The back half of a toy bee's hollow head; a face shell closes it. Datum: the neck's axis, which lies in the joint plane, and the chin's underside.

- Joint outline: 66.8 mm wide, 65.6 high. The face's edge is stepped on its inside, 0.86 deep, from 0.94 in from the outside.
- The face has four 4.4 mm screw bosses that end 7 mm ahead of the joint, at 13 mm either side, 51.1 up, and 26 either side, 12.6 up. Screws are 2.2 × 6.5, driven from behind.
- Two eyes, 34.6 across, centred 28 out, 38.1 up, 0.8 ahead, aimed 16° up and 8° forward. Each has a 37.8 × 1.2 flange, 3.4 deeper, notched at its rear (1.8 wide at the root, 2.4 at the mouth), and must neither rock nor turn.
- Neck post: 8.5 square at the chin, 11.9 round above.
- Two soft antennae: stalks 8.4 across pass the crown, 4.3 either side; 3.4 thick feet on a 14 × 13 × 1 lamp board, top face 58.2 up. Their 6.9 mm eyes surround the upper screws.
- A 90 N pull on an antenna frees nothing.
- 100,000 a year.

Eyes, neck and antennae all have to be trapped, so the joint runs through their openings and each shell forms half of every hole. The shell is injection moulded in ABS with a 1.7 mm wall. All ribs inside run front to back, the way the mould opens, so no side core is needed.

Four tubes reach 7 mm past the joint to meet the face's bosses. The upper two pass through the antennae's eyes, so an antenna can only leave by tearing. Screw heads sit in wells, on 1.5 mm floors.

Ribs stand behind each eye's flange and jaws in front of it, with 0.1 mm of play behind. The jaws' draft thickens them toward their roots, which leaves about 0.04 mm in front at the lower jaw and 0.01 mm at the upper. A key 1.1 mm thick enters the notch and stops the eye turning. Two pairs of ribs at the crown leave 3.1 mm for the 3.4 mm antenna feet and so clamp them on the lamp board. A tongue 0.8 mm high round the joint lines up the shells.

CAD program (CadQuery, mm):

```python
"""Rear head shell. The neck's axis is z, the joint plane is x = 0 and +x points to the rear; the chin's underside lies at z = 69.4."""

import math
import cadquery as cq

WALL = 1.7  # shells
DRAFT = 0.6  # degrees
LIP_IN = 1.64
LIP_OUT = 1.0
LIP_H = 0.8
CLEAR_D = 2.4
WELL_D = 4.6
TUBE_D = 7.0
WELL_FLOOR = 1.5
NECK_Z = 69
HEAD_TOP, HEAD_LOW, HEAD_HALF, CHIN_Z = 135, 67, 33.4, NECK_Z + 0.4
# top line, bottom line and plan from the tip to the seam
HEAD = (
    [(40.7, 98), (37.8, 114), (30.5, 126), (16, 133.6), (0, HEAD_TOP)],
    [(40.7, 98), (38.2, 86), (32, 76.5), (16, 68.7), (0, HEAD_LOW)],
    [(40.7, 0), (36, 19.5), (27, 28), (14, 32.3), (0, HEAD_HALF)],
)
TIP_WIDEST, TIP_SLIM = 0.46, 0  # place of the widest line and slimming of the top, at the tip
HEAD_FULL, HEAD_WIDEST, HEAD_SLIM = 2.5, 0.32, 0.05
HEAD_SCREWS = [(-13, 120.5), (13, 120.5), (-26, 82), (26, 82)]
HEAD_JOINT_X, HEAD_RIB_END = -7, 45
EYE_AT, EYE_AXIS = (-0.8, 28, 107.5), (-0.14, 1, 0.285)
EYE_R = 17.3
EYE_BULGE = 7
EYE_FLANGE, EYE_FLANGE_TOP, EYE_FLANGE_T = 1.6, -3.4, 1.2
EYE_RIBS, EYE_RIB_X, EYE_RIB_T, EYE_PLAY = ((27, 97), (22, 115)), 10, 1.1, 0.1  # y and height of the ribs that hold each flange
ROOT_Y = 4.3
ROOT_D = 8.4
ROOT_Z, ROOT_FLANGE_L, ROOT_FLANGE_H, ROOT_SQUEEZE, ROOT_RIBS_Y, ROOT_JAW_X = 127.6, 14, 3.4, 0.3, (1.8, 5.4), 4.8
NECK_D = 12
NECK_SQUARE = 8.5
NECK_TOP_Z = 80.5
NECK_SHELF_Z = 76.3
LAMP_BOARD_T = 1
SIDES = (-1, 1)


def sin(angle):
    return math.sin(math.radians(angle))


def cos(angle):
    return math.cos(math.radians(angle))


def tan(angle):
    return math.tan(math.radians(angle))


def turned(profile, y, z):
    """A solid of revolution through (x, radius) points, its axis along x at y, z."""
    return cq.Workplane("XY").polyline(profile).close().revolve(360, (0, 0, 0), (1, 0, 0)).translate((0, y, z))


def peg(d, tip, root, y, z, draft=DRAFT):
    """A boss or a cored hole, d across at its tip and wider toward its root."""
    return turned([(tip, 0), (tip, d / 2), (root, d / 2 + abs(root - tip) * tan(draft)), (root, 0)], y, z)


def rib(y0, y1, z0, z1, tip, root):
    """A rib along x, of the given outline at its tip and wider toward its root."""
    width, height = abs(y1 - y0), abs(z1 - z0)
    growth = 2 * abs(root - tip) * tan(DRAFT)
    return (
        cq.Workplane("YZ", origin=(tip, (y0 + y1) / 2, (z0 + z1) / 2))
        .rect(width, height)
        .workplane(offset=root - tip)
        .rect(width + growth, height + growth)
        .loft(ruled=True)
    )


def block(length, width, z0, z1):
    return cq.Workplane("XY", origin=(0, 0, z0)).rect(length, width).extrude(z1 - z0)


def well(joint, mouth, y, z):
    """The well in which a screw's head sits, WELL_FLOOR short of the joint."""
    seat = joint + WELL_FLOOR
    return turned(
        [
            (joint - 0.1, 0),
            (joint - 0.1, CLEAR_D / 2),
            (seat, CLEAR_D / 2),
            (seat, WELL_D / 2),
            (mouth, WELL_D / 2 + (mouth - seat) * tan(DRAFT)),
            (mouth, 0),
        ],
        y,
        z,
    )


def guide(points, wall, steps=240):
    """A guide curve, wall inside the points; it leaves its tip square to x and ends at the seam."""
    rise = math.copysign(1, points[1][1] - points[0][1])
    ways = [cq.Vector(0, rise, 0), cq.Vector(-1, rise * tan(1), 0).normalized()]
    curve = cq.Edge.makeSpline([cq.Vector(x, y, 0) for x, y in points], tangents=ways, scale=False)
    places = [(curve.positionAt(k / steps), curve.tangentAt(k / steps)) for k in range(steps + 1)]
    line = sorted((p.x - rise * wall * t.y, p.y + rise * wall * t.x) for p, t in places)

    def value(x):
        k = min(max(sum(a <= x for a, _ in line), 1), len(line) - 1)
        (x0, a), (x1, b) = line[k - 1], line[k]
        return a + (b - a) * (x - x0) / (x1 - x0)

    return value


def head_section(x, half, low, high, t):
    """A section across x; t runs from 0 at the seam to 1 at the tip."""
    widest = low + (high - low) * (HEAD_WIDEST + (TIP_WIDEST - HEAD_WIDEST) * t * t)
    slim = HEAD_SLIM + (TIP_SLIM - HEAD_SLIM) * t * t
    points = []
    for k in range(24):
        a, b = cos(15 * k - 90), sin(15 * k - 90)
        r = (abs(a) ** HEAD_FULL + abs(b) ** HEAD_FULL) ** (-1 / HEAD_FULL)
        points.append(
            cq.Vector(
                x,
                half * r * a * (1 - slim * max(r * b, 0) ** 2),
                widest + r * b * (high - widest if b > 0 else widest - low),
            )
        )
    return cq.Wire.assembleEdges([cq.Edge.makeSpline(points, periodic=True, parameters=list(range(25)))])


def above(z, draft=0):
    """The space above the chin, whose floor rises toward the rear by the draft."""
    floor = cq.Plane(origin=(0, 0, z), xDir=(0, 1, 0), normal=(-tan(draft), 0, 1))
    return cq.Workplane(floor).rect(200, 200).extrude(100)


def head_form(wall, count=18):
    """The back of the head, lofted along x between three guide curves and flat under the chin."""
    high, low, half = (guide(line, wall) for line in HEAD)
    tip = HEAD[0][0][0] - wall
    sections = []
    for k in range(count + 1):
        s = 1 - cos(3 + 87 * k / count)
        x = tip * (1 - s)
        sections.append(head_section(x, half(x), low(x), high(x), 1 - s))
    return cq.Workplane(obj=cq.Solid.makeLoft(sections)).intersect(above(CHIN_Z + wall, DRAFT))


def head_slab(inset, start, end):
    outline = head_section(start, HEAD_HALF - inset, HEAD_LOW + inset, HEAD_TOP - inset, 0)
    slab = cq.Solid.extrudeLinear(outline, [], cq.Vector(end - start, 0, 0))
    return cq.Workplane(obj=slab).intersect(above(CHIN_Z + inset))


def eye_plane(side):
    axis = cq.Vector(EYE_AXIS[0], side * EYE_AXIS[1], EYE_AXIS[2]).normalized()
    return cq.Plane((EYE_AT[0], side * EYE_AT[1], EYE_AT[2]), axis.cross(cq.Vector(0, 0, 1)), axis)


def eye_slab(side, radius, start, end):
    return cq.Workplane(eye_plane(side)).workplane(offset=start).circle(radius).extrude(end - start)


def eye_jaw(side, z):
    """Stands in front of the flange's edge, on the rib at height z"""
    on, face, low = eye_plane(side), EYE_FLANGE_TOP + EYE_PLAY, z - EYE_RIB_T / 2
    down = (low - on.origin.z - face * on.zDir.z) / on.yDir.z
    edge = on.toWorldCoords((side * math.sqrt((EYE_R + EYE_FLANGE) ** 2 - down ** 2), down, face))
    return rib(edge.y, side * HEAD_HALF, low, low + EYE_RIB_T, EYE_RIB_X, HEAD_RIB_END)


def eye_key(side):
    """Enters the notch at the rear of the flange"""
    tip = eye_plane(side).toWorldCoords((side * (EYE_R + 2 * EYE_PLAY), 0, EYE_FLANGE_TOP - EYE_FLANGE_T / 2))
    return rib(tip.y - side * EYE_FLANGE_T, side * HEAD_HALF, tip.z - EYE_RIB_T / 2, tip.z + EYE_RIB_T / 2, tip.x, HEAD_RIB_END)


def head_ribs():
    board = ROOT_Z - LAMP_BOARD_T
    # steadies the neck post
    ribs = rib(-9, 9, NECK_SHELF_Z, NECK_SHELF_Z + 1.1, 0, HEAD_RIB_END).cut(
        cq.Workplane("XY", origin=(0, 0, NECK_SHELF_Z - 1)).circle((NECK_D - 0.1) / 2).extrude(NECK_TOP_Z - NECK_SHELF_Z + 1)
    )
    # jaws that press the antennae onto the lamp board
    for side in SIDES:
        for y in ROOT_RIBS_Y:
            ribs = ribs.union(rib(side * y - 0.55, side * y + 0.55, board - 2, HEAD_TOP, 0, HEAD_RIB_END))
    mouth = ROOT_FLANGE_L / 2 + 0.15
    return ribs.cut(block(2 * mouth, 2 * HEAD_HALF, board, ROOT_Z + ROOT_FLANGE_H - ROOT_SQUEEZE)).cut(
        block(2 * ROOT_JAW_X, 2 * HEAD_HALF, board - 3, ROOT_Z)
    )


def eye_stops(side):
    """Ribs round an eye's flange"""
    back = EYE_FLANGE_TOP - EYE_FLANGE_T - EYE_PLAY
    lower, upper = (
        rib(side * (y - 3), side * HEAD_HALF, z - EYE_RIB_T / 2, z + EYE_RIB_T / 2, EYE_RIB_X, HEAD_RIB_END)
        for y, z in EYE_RIBS
    )
    stops = lower.union(upper).cut(eye_slab(side, EYE_R + EYE_FLANGE + 0.2, back, 3 * EYE_BULGE))
    stops = stops.union(eye_key(side))
    for _, z in EYE_RIBS:
        stops = stops.union(eye_jaw(side, z))
    return stops


room = head_form(WALL).cut(head_ribs())
for side in SIDES:
    room = room.cut(eye_stops(side))
for y, z in HEAD_SCREWS:
    room = room.cut(peg(TUBE_D - 0.1, -1, 42, y, z, 1))

shell = head_form(0).cut(room)
shell = shell.union(head_slab(LIP_OUT, 0.4, -LIP_H).cut(head_slab(LIP_IN, 1, -2)))
for y, z in HEAD_SCREWS:
    shell = shell.union(peg(TUBE_D - 0.5, HEAD_JOINT_X, 0.5, y, z, 1))

# Eyes, antennae and neck, all split by the seam.
slot = (
    cq.Workplane("XY", origin=(0, 0, ROOT_Z + 1))
    .slot2D(2 * ROOT_Y + ROOT_D + 0.1, ROOT_D + 0.1, 90)
    .extrude(HEAD_TOP + 1 - ROOT_Z)
)
shell = shell.cut(slot).cut(block(NECK_SQUARE + 0.1, NECK_SQUARE + 0.1, CHIN_Z - 2, CHIN_Z + WALL + 0.5))
for side in SIDES:
    shell = shell.cut(eye_slab(side, EYE_R + 0.12, EYE_FLANGE_TOP, EYE_BULGE + 3))
for y, z in HEAD_SCREWS:
    shell = shell.cut(well(HEAD_JOINT_X, 42, y, z))

result = shell
```
